Foot of a welding positioner's column, standing on a concrete floor that is not flat. 20 a year.

Datum: underside of the foot, middle of the column's front face; x sideways, y to the rear.

- Column walls: outer faces at x = ±470, from y = 3 to 830.
- Two lugs at x = ±15 to ±40, y = 155 to 275, press down with up to 50 kN.
- Stiffeners beside the column reach x = ±592 at y = 272 to 291 and 785 to 804.
- The column tips forward with 55 kN·m about its front face.
- An arm, carried by the column, sweeps over the area ahead of it, down to 33 mm above the foot's underside.
- The foot must be levelled, then grouted underneath. Cables may come up through the floor.
- Space allowed: 1,400 × 1,400 mm.

The arm's sweep settles the front: whatever stays there must lie below 33 mm. I use 25.4 mm S355 plate, plasma-cut to 1,190 × 1,130 mm, from y = −165 to 965. It passes under the arm by 7.6 mm.

No anchor can stand in front, as its nut would be hit. Eight 22 mm holes for M20 anchors sit beside and behind the column. The four rear ones are 900 mm behind the column's front face, so 55 kN·m gives at most 15.3 kN each, before the other four or any dead weight help.

Five M24 threads take levelling screws, which come out after grouting. Three stand in one line along the front; alone they would leave nothing to lift or level the rear of the plate. The other two are therefore in the rear corners, at x = ±535, y = 900. Three large openings admit grout and floor ducts. Between the two front openings a land 240 mm wide stays solid under the lugs.

Corners have a 60 mm radius, and the upper edges are broken 0.5 mm for hands and boots.

The model, in CadQuery:

```python
"""Base plate."""

import cadquery as cq

T25 = 25.4
PLATE_BREAK = 0.5
CLEAR = {3: 3.4, 4: 4.5, 5: 5.5, 6: 6.6, 8: 9, 10: 11, 12: 13.5, 16: 17.5, 20: 22}


def mirrored(*points):
    return [(side * x, y) for x, y in points for side in ((-1, 1) if x else (1,))]


BASE_W, BASE_FRONT, BASE_BACK, BASE_R = 1190, -165, 965, 60
ANCHORS = mirrored((535, 455), (535, 705)) + mirrored((120, 900), (360, 900))
LEVELLERS = mirrored((0, -105), (350, -105), (535, 900))  # their screws come out once the base is grouted


def window(x, y, r):
    """A round-cornered block that cuts an opening in the plate."""
    return (
        cq.Workplane("XY")
        .center((x[0] + x[1]) / 2, (y[0] + y[1]) / 2)
        .rect(x[1] - x[0], y[1] - y[0])
        .extrude(T25)
        .edges("|Z")
        .fillet(r)
    )


def make_base_plate():
    plate = (
        cq.Workplane("XY")
        .center(0, (BASE_FRONT + BASE_BACK) / 2)
        .rect(BASE_W, BASE_BACK - BASE_FRONT)
        .extrude(T25)
        .edges("|Z")
        .fillet(BASE_R)
    )
    for x, y in (((-430, 430), (340, 790)), ((-430, -120), (40, 290)), ((120, 430), (40, 290))):
        plate = plate.cut(window(x, y, 60))  # for grout and floor ducts
    plate = plate.faces(">Z").edges().chamfer(PLATE_BREAK)
    return (
        plate.faces(">Z")
        .workplane(origin=(0, 0, T25))
        .pushPoints(ANCHORS)
        .hole(CLEAR[20])
        .faces(">Z")
        .workplane(origin=(0, 0, T25))
        .pushPoints(LEVELLERS)
        .hole(24)
    )


result = make_base_plate()
```
